- Fixed outer plate of a motor's holding brake: a friction disc is squeezed against it.
- Stands on three spacers, 6 mm across, at radius 31.5 and 120° apart; an M3 screw passes through each.
- Friction ring: 44 to 56 mm, pressed on with 420 N, up to 3.7 N m of drag.
- The disc's hub boss, 42 mm across, turns through the middle.
- Any bending adds to a magnet gap of 0.15 mm, of which little may be lost.
- Sits inside an 81 mm bore; three 2 mm leads pass between plate and bore.
- Yearly need: 12,000.

Stiffness matters more than strength, because the plate's sag widens the gap that the magnet must close. I take it as three fixed beams between the screws, each 66 mm long round the arc and 14.5 wide under 140 N. At 2.8 mm thick they bend about 0.02 mm, with some 53 MPa at the screw holes. The friction ring lies inside the screw circle and adds twist, so the real sag is to be measured.

The 44 mm bore backs the whole friction ring and still clears the turning boss by 1 mm. The outside of 73 mm leaves 2 mm of plate beyond the spacers, and 4 mm for the leads. Holes are 3.4 mm for the M3 screws.

DC01 is stamped in one piece and ground on both faces, since the disc needs a flat track.

The model, in CadQuery:

```python
"""Pressure plate."""

import math
import cadquery as cq

CLEARANCE = {3: 3.4, 4: 4.5}
BRAKE_PCR = 31.5
SPACER_ANGLES = (30, 150, 270)
PLATE_T = 2.8
PLATE_D = 73
FRICTION_BORE = 44


def polar(radius, degrees):
    return radius * math.cos(math.radians(degrees)), radius * math.sin(math.radians(degrees))


def circle_of(radius, angles):
    return [polar(radius, a) for a in angles]


plate = (
    cq.Workplane("XY")
    .circle(PLATE_D / 2)
    .circle(FRICTION_BORE / 2)
    .pushPoints(circle_of(BRAKE_PCR, SPACER_ANGLES))
    .circle(CLEARANCE[3] / 2)
    .extrude(PLATE_T)
)

result = plate
```
